Two flat faces at right angles have to be joined, at a robot's shoulders and again in its upper arms. The datum is the centre of the hole pattern on the horizontal face: an 8 mm hole with four M3 holes on a 14 mm circle, one of them straight toward the vertical face. The vertical face stands 14.5 mm to one side and looks away from the datum. It has the same four M3 holes, one of them straight down, centred 25.5 mm up. The hole in their middle is 4.2 mm at the shoulder and 8 mm in the upper arm. At the shoulder, an outstretched arm with its load tries to open or close the corner with 0.8 N m, and the servo adds a twist of up to 1.08 N m. With four in each robot, that makes 8,000 a year.

One bend in a strip of 2 mm aluminium 5052-H32 does the job. At 8,000 a year it comes from a progressive die, with the long leg kept flat and the short one bent up.

The vertical leg lies against the face at 14.5 mm. With its own 2 mm, the short leg's pattern is 16.5 mm from the outer corner, and the long leg's is 25.5 mm up. Both legs are 25 mm wide and end in a 12.5 mm radius around the pattern.

The corner moment bends the sheet the weak way. The section at the screw nearest the bend has 25 - 3.2 = 21.8 mm of width, so the stress is 800 / (21.8 × 2² / 6) = 55 N/mm². At the shoulder the servo also twists the short leg, with a shear stress of 3 × 1080 / (21.8 × 2²) = 37 N/mm². Together they come to √(55² + 3 × 37²) = 84 N/mm². Yield is about 190, which leaves a reserve for knocks.

The inside radius is one sheet thickness. The nearest hole edge is 3.9 mm from the bend, so the holes can be pierced flat.

CAD program (CadQuery, mm):

```python
"""L bracket. Long leg on z = 0 along +y, short leg on y = 0 along +z.

The origin is the middle of the outer corner. The brief's up is +y here, and its datum lies at (0, 0, 16.5).
"""

import cadquery as cq

T = 2
BEND_R = 2  # one sheet thickness, so that the bends don't crack
STRIP = 25
CENTRE_HOLE = 8
BOLT_HOLE = 3.2
BOLT_R = 7
AXIS_H = 14.5
L_LONG = 25.5
L_SHORT = AXIS_H + T

outer_r = BEND_R + T


def leg(plane, reach, depth):
    return (
        cq.Workplane(plane)
        .moveTo(-STRIP / 2, outer_r)
        .lineTo(STRIP / 2, outer_r)
        .lineTo(STRIP / 2, reach)
        .threePointArc((0, reach + STRIP / 2), (-STRIP / 2, reach))
        .close()
        .center(0, reach)
        .circle(CENTRE_HOLE / 2)
        .polarArray(BOLT_R, 0, 360, 4)
        .circle(BOLT_HOLE / 2)
        .extrude(depth)
    )


bend = (
    cq.Workplane("XZ", origin=(0, outer_r, 0))
    .rect(STRIP, T, centered=(True, False))
    .revolve(90, (0, outer_r, 0), (-1, outer_r, 0))
)

result = leg("XY", L_LONG, T).union(bend).union(leg("XZ", L_SHORT, -T))
```
